- **Job:** end flange of a robot's neck, on which the fitting for the head is mounted.
- **Below:** a square steel tube, 30 × 30 × 2 mm, welded on centrally.
- **Above:** a flat-bottomed aluminium cup, 90 mm across, with three M5 screws on a 56 mm circle, at 30°, 150° and 270°. They come from above and reach 6 mm below the cup's floor. Nobody can reach the underside.
- **Through the middle:** a cable connector, 20 mm across, that hangs from the cup's floor.
- **Around it:** the plastic neck, 94 mm inside.
- **Load:** a sideways push of 60 N on the head, 163 mm above the tube's end; more would tip the robot.
- **Number:** 300 a year, indoors.

The underside is out of reach, so the threads must be in the plate itself. I make it a laser-cut disc of S235, 5 mm thick, with three tapped M5 holes. It is welded to the tube and powder coated.

A push on the head gives 60 × 0.163 = 9.8 N m. Over a lever of 42 mm, one screw pulls with 233 N, 13 mm outside the tube's face. On a strip 30 mm wide that is 3,030 N mm on 125 mm³, or 24 MPa.

The diameter is 74 mm. That leaves 6.5 mm of steel outside the threads, and 10 mm to the plastic neck all round. The central hole of 25 mm passes the 20 mm connector and still lies inside the tube's 26 mm opening, so the tube's whole end bears on the plate.

The part in CadQuery (millimetres):

```python
"""Neck plate."""

import math
import cadquery as cq

NECK_PLATE_D = 74
NECK_PLATE_T = 5
NECK_WAY = 25
NECK_CIRCLE = 56
NECK_SCREWS = [(NECK_CIRCLE / 2 * math.cos(math.radians(a)), NECK_CIRCLE / 2 * math.sin(math.radians(a))) for a in (30, 150, 270)]
NECK_PLATE_TAPS = {5: NECK_SCREWS}


plate = cq.Workplane("XY").circle(NECK_PLATE_D / 2).circle(NECK_WAY / 2)
for d, places in NECK_PLATE_TAPS.items():
    plate = plate.pushPoints(places).circle(d / 2)
plate = plate.extrude(NECK_PLATE_T)

result = plate
```
